A cast motor cover on a robot's wrist stands with its open mouth over a milled gear case. The gap between them must be closed against welding dust.

- Gap: 2 mm, give or take the 0.25 mm of play that the cover's screws have in the wrist arm's holes; the mouth is milled
- The cover goes on after the seal is in place: it is slid in sideways 1 mm high, then lowered to the 2 mm gap and screwed to the wrist arm
- Mouth: three-sided, open towards the wrist arm's face; 64 mm wide at that face, its end wall's outside 62.4 mm away from it
- Cover walls: 4 mm, leaning inward by 1.5° away from the face; outer corners 11 mm radius
- A 0.5 mm gasket already lies on the wrist arm's face
- The gear case's top is flat and painted under the whole mouth
- No pressure, some warmth from the motor
- Needed: 1,000 a year

The gap varies with the screws' play, so the seal must be soft. I take closed-cell foam 3 mm thick, which the 2 mm gap squeezes by a third. It has an adhesive back, so it stays on the gear case while the cover slides over it. The cover must be held 1 mm high until it is fully in, as at the 2 mm gap it would plough into the foam.

It is a U in one piece, as cut corners would leak. The outside is 64 mm wide with 11 mm corners. It ends 0.5 mm short of the wrist arm's face, where the gasket lies. The strip is 5.5 mm wide rather than the wall's 4, because the walls lean in by about 1.6 mm towards the far end and must still land on it. A steel-rule die cuts it from sheet.

The model, in CadQuery:

```python
"""Seal under the motor cover, here called the pod. The gear case's top is z = 0, and the wrist arm's face is y = 34, with the cover toward -Y."""

import cadquery as cq

SHELL = 4  # wall of the cast covers
SEAL_T, SEAL_SET = 0.5, 0.4  # flat gaskets of the covers, as cut and as squeezed
WRIST_Y = 34
POD_SPAN = (-111, -47)
POD_Y = -28

POD_FOAM = 3


def mouth(inset=0):
    """The block inside the pod's mouth, rounded at its -Y corners and ending at the wrist's gasket."""
    u0, u1 = POD_SPAN[0] + inset, POD_SPAN[1] - inset
    v0, v1 = POD_Y - SEAL_SET + inset, WRIST_Y - SEAL_T
    return (
        cq.Workplane("XY", origin=(u0, v0, 0))
        .box(u1 - u0, v1 - v0, POD_FOAM, centered=False)
        .edges("|Z and <Y")
        .fillet(11 - inset)
    )


seal = mouth().cut(mouth(inset=SHELL + 1.5))

result = seal
```
